A wheel's cable runs down an open channel in the back of a rover's leg and on under its foot, and needs shutting in against stones and dust. From the steering axis inboard (x) and from the ground up, the leg's back is at x 178 and the foot's sole at 373; the channel is 46 mm wide in a leg of 72, opens up to height 588, and is open below as far as the wheel drive's back wall at x 62, where it runs on into the drive, to the motor, brake and encoder. The leg's edge between back and sole is rounded to 2 mm. M3 threads stand 29 mm to either side of the middle, at heights 410, 470 and 530 in the back and at x 72 in the sole. The cover must come off for service; twelve a year.

Two flat faces meet at a right angle, so one sheet with one bend shuts both. I choose 1.5 mm 5052-H32, which bends at an inside radius of 1.5 mm without cracking, and have it laser cut with its eight 3.4 mm holes.

It is as wide as the leg, 72 mm, so it laps the channel by 13 mm on each side, where the screws are. The upright part ends at 592, 4 mm above the opening. The lower part stops 0.3 mm short of the drive, so it can't hold the sheet off the sole.

Screws every 60 mm keep the sheet down along the back. Above the top pair 62 mm stand free, which is the place most likely to be bent by a stone. The cable is sheathed, but the motor, brake and encoder at the channel's end are not, and a dry joint all round with a 0.3 mm gap at the drive would let fine dust in to them. So I have the cover bedded in a 2 mm bead of silicone sealant, which runs round the channel, inside the screws, and across that gap. It must be a neutral-curing one, as the acetic kind corrodes aluminium. The screws are tightened while it is wet, so that it squeezes flat. It is cut for service and laid afresh.

The part in CadQuery (millimetres):

```python
"""Strut cover."""

import cadquery as cq

CLEAR = {3: 3.4, 4: 4.5, 5: 5.5, 6: 6.6, 8: 9, 10: 11}  # clearance holes
STRUT_W = 72
STRUT_LEG = (140, 178)
STRUT_FOOT = (373, 397)
STRUT_POCKET_TOP = 588
STRUT_COVER_T = 1.5
STRUT_SCREW_Y = 29
STRUT_COVER_Z = (410, 470, 530)
DRIVE_BACK = -62

STRUT_COVER_END, STRUT_COVER_TOP = 0.3 - DRIVE_BACK, STRUT_POCKET_TOP + 4  # sealant fills the gap at the drive, and beds the sheet

t, outer, sole = STRUT_COVER_T, STRUT_LEG[1], STRUT_FOOT[0]
cover = (
    cq.Workplane("XZ")
    .moveTo(outer, STRUT_COVER_TOP)
    .lineTo(outer, sole + t)
    .tangentArcPoint((outer - t, sole), relative=False)
    .lineTo(STRUT_COVER_END, sole)
    .lineTo(STRUT_COVER_END, sole - t)
    .lineTo(outer - t, sole - t)
    .tangentArcPoint((outer + t, sole + t), relative=False)
    .lineTo(outer + t, STRUT_COVER_TOP)
    .close()
    .extrude(STRUT_W / 2, both=True)
)

leg_holes = (
    cq.Workplane("YZ", origin=(outer, 0, 0))
    .pushPoints([(y, z) for y in (-STRUT_SCREW_Y, STRUT_SCREW_Y) for z in STRUT_COVER_Z])
    .circle(CLEAR[3] / 2)
    .extrude(2 * t, both=True)
)
foot_holes = (
    cq.Workplane("XY", origin=(0, 0, sole))
    .pushPoints([(10 - DRIVE_BACK, y) for y in (-STRUT_SCREW_Y, STRUT_SCREW_Y)])
    .circle(CLEAR[3] / 2)
    .extrude(2 * t, both=True)
)

result = cover.cut(leg_holes).cut(foot_holes)
```
